- Closes the front of a driverless vehicle, lying on a 10 mm end plate that takes all loads. 40 a year; indoors, knocks and damp.
- Datum: centreline and floor (x, z).
- Side panels: faces at ±700 up to z 295, leaning in to ±645 at 360. Their top flanges start at ±553. Floor clearance 30.
- Top covers end 31 behind the panel's outer face.
- Plate's M6 threads: (±455, 313), (±530, 96).
- Passing through to the plate: hinges M6 (±655, 72 and 232); switches M4 (±645, 142 and 162); wire brackets M5 (±183, 197 and 227); lamps M4 (±547 and ±637, 315); scanner M4 (±21, 315); towing eyes M12 (±300, 315).
- Leads, 15 mm passages: (±625, 152), (±607, 315), (0, 315).
- Slanting switch barrels, 19 across: (±262, 212).

The end plate behind carries hinges and towing eyes, so the panel only has to look straight and survive knocks. DC01 sheet of 2 mm does that and folds cleanly.

There is a single fold: a 28 mm rim along the top, which stiffens the long edge and stops 3 mm short of the covers. The rim ends at ±551, leaving 2 mm to the side panels' flanges. Beyond it the sheet stays flat and follows the side panels' outline. A notch 3 wide and 7 deep at each end of the fold keeps the sheet from tearing there.

All holes are cut by laser with the outline. Screws get normal clearance, and the slanting switch barrels get 26 mm. Powder coat covers it after folding.

The model, in CadQuery:

```python
"""Front panel."""

import math
import cadquery as cq

HALF_WIDTH = 700
BODY_TOP = 360
SKIRT_Z = 30
SHOULDER_Z = 295  # the sides lean in from here
SHOULDER_IN = 55
RIM_X = 553  # inner edge of the side panels' top flange
END_RIM = 28
SKIN = 2
END_SCREWS = [(s * x, z) for s in (1, -1) for x, z in ((455, 313), (530, 96))]
LAMP_X, LAMP_Z, LAMP_SCREWS, LAMP_LEAD = 592, 315, 90, 15
RANGER_SCREWS = 42
COVER_GAP = 2
TOW_X, TOW_Z = 300, 315  # the towing eyes are stowed inside, and screwed in from outside for use
BUMPER_Z = 152
HINGE_OUT = 22
HINGE_FLARE = 22
HINGE_SCREW_X = 45
CLAMP_AT = 50
CLAMP_W = 60
LEAF_T = 6
LEAF_SCREW_Z = (-80, 80)
BUMPER_LEG, FLARE_R, BUMPER_SIDE, CORNER_R, BOW_ANGLE, BUMPER_LINK, BUMPER_NOSE = 65, 300, 200, 260, 20, 10, 100
SWITCH_X, SWITCH_SCREWS = 645, 20
WIRE_RISE = 60  # the wires pull above the strip's middle, which holds its nose up
WIRE_Z = BUMPER_Z + WIRE_RISE
WIRE_ANGLE = 20
NOSE_EYE = 32
WIRE_BEND_X = 210
WIRE_SCREW_IN = 27
WIRE_SCREWS = 30
SIDES = (1, -1)
CLEAR = {3: 3.4, 4: 4.5, 5: 5.5, 6: 6.6, 8: 9, 10: 11, 12: 13.5}


def grid(dx, dy, x=0, y=0):
    """Two or four points about x, y."""
    return [(x + i * dx / 2, y + j * dy / 2) for i in (SIDES if dx else (0,)) for j in (SIDES if dy else (0,))]


HINGE_HOLES = [(s * (HALF_WIDTH - HINGE_SCREW_X), BUMPER_Z + z) for s in SIDES for z in LEAF_SCREW_Z]
SWITCH_HOLES = grid(2 * SWITCH_X, SWITCH_SCREWS, y=BUMPER_Z)
SWITCH_LEADS = grid(2 * (SWITCH_X - 20), 0, y=BUMPER_Z)
TOW_HOLES = grid(2 * TOW_X, 0, y=TOW_Z)
WIRE_HOLES = grid(2 * (WIRE_BEND_X - WIRE_SCREW_IN), WIRE_SCREWS, y=WIRE_Z)


def end_panel_blank():
    """An end panel; its outer face lies at y = 0 and looks toward -y."""
    flange = RIM_X - COVER_GAP
    bend = 2 * SKIN  # outer radius of the fold
    panel = (
        cq.Workplane("YZ")
        .moveTo(END_RIM, BODY_TOP)
        .lineTo(bend, BODY_TOP)
        .tangentArcPoint((0, BODY_TOP - bend), relative=False)
        .lineTo(0, SKIRT_Z)
        .lineTo(SKIN, SKIRT_Z)
        .lineTo(SKIN, BODY_TOP - bend)
        .tangentArcPoint((bend, BODY_TOP - SKIN), relative=False)
        .lineTo(END_RIM, BODY_TOP - SKIN)
        .close()
        .extrude(flange, both=True)
    )
    wing = [(flange, SKIRT_Z), (HALF_WIDTH, SKIRT_Z), (HALF_WIDTH, SHOULDER_Z), (HALF_WIDTH - SHOULDER_IN, BODY_TOP), (flange + 3, BODY_TOP), (flange + 3, BODY_TOP - 7), (flange, BODY_TOP - 7)]
    for s in SIDES:
        panel = panel.union(cq.Workplane("XZ").polyline([(s * x, z) for x, z in wing]).close().extrude(-SKIN))
    panel = panel_holes(panel, CLEAR[6], END_SCREWS)
    panel = panel_holes(panel, CLEAR[4], [p for s in SIDES for p in grid(LAMP_SCREWS, 0, s * LAMP_X, LAMP_Z)] + grid(RANGER_SCREWS, 0, y=LAMP_Z))
    return panel_holes(panel, 15, grid(2 * (LAMP_X + LAMP_LEAD), 0, y=LAMP_Z) + [(0, LAMP_Z)])


def panel_holes(panel, d, points):
    return panel.cut(cq.Workplane("XZ").pushPoints(points).circle(d / 2).extrude(-SKIN))


def bumper_nose_y():
    """How far ahead of the hinges the inner face of the strip's nose lies."""
    flare, bow = math.radians(HINGE_FLARE), math.radians(BOW_ANGLE)
    along, out = cq.Vector(math.sin(flare), math.cos(flare)), cq.Vector(math.cos(flare), -math.sin(flare))
    start = cq.Vector(HALF_WIDTH, 0) + along * (CLAMP_AT - CLAMP_W / 2) + out * (LEAF_T / 2)
    side = start + along * BUMPER_LEG - out * FLARE_R + cq.Vector(FLARE_R, 0)
    left = side.x - CORNER_R * (1 - math.sin(bow)) - BUMPER_LINK * math.cos(bow)
    bow_r = (left - BUMPER_NOSE / 2) / math.sin(bow)
    return side.y + BUMPER_SIDE + CORNER_R * math.cos(bow) + BUMPER_LINK * math.sin(bow) + bow_r * (1 - math.cos(bow))


NOSE_Y = bumper_nose_y()
WIRE_WING = cq.Vector(math.cos(math.radians(WIRE_ANGLE)), math.sin(math.radians(WIRE_ANGLE)))
WIRE_SEAT = cq.Vector(-WIRE_BEND_X, HINGE_OUT + NOSE_Y - NOSE_EYE).dot(WIRE_WING)  # so far along the wing the switch points at the nose's eye

panel = end_panel_blank()
panel = panel_holes(panel, CLEAR[6], HINGE_HOLES)
panel = panel_holes(panel, CLEAR[4], SWITCH_HOLES)
panel = panel_holes(panel, 15, SWITCH_LEADS)
panel = panel_holes(panel, CLEAR[5], WIRE_HOLES)
panel = panel_holes(panel, 26, grid(2 * (WIRE_BEND_X + WIRE_SEAT / WIRE_WING.x), 0, y=WIRE_Z))
panel = panel_holes(panel, CLEAR[12], TOW_HOLES)

result = panel
```
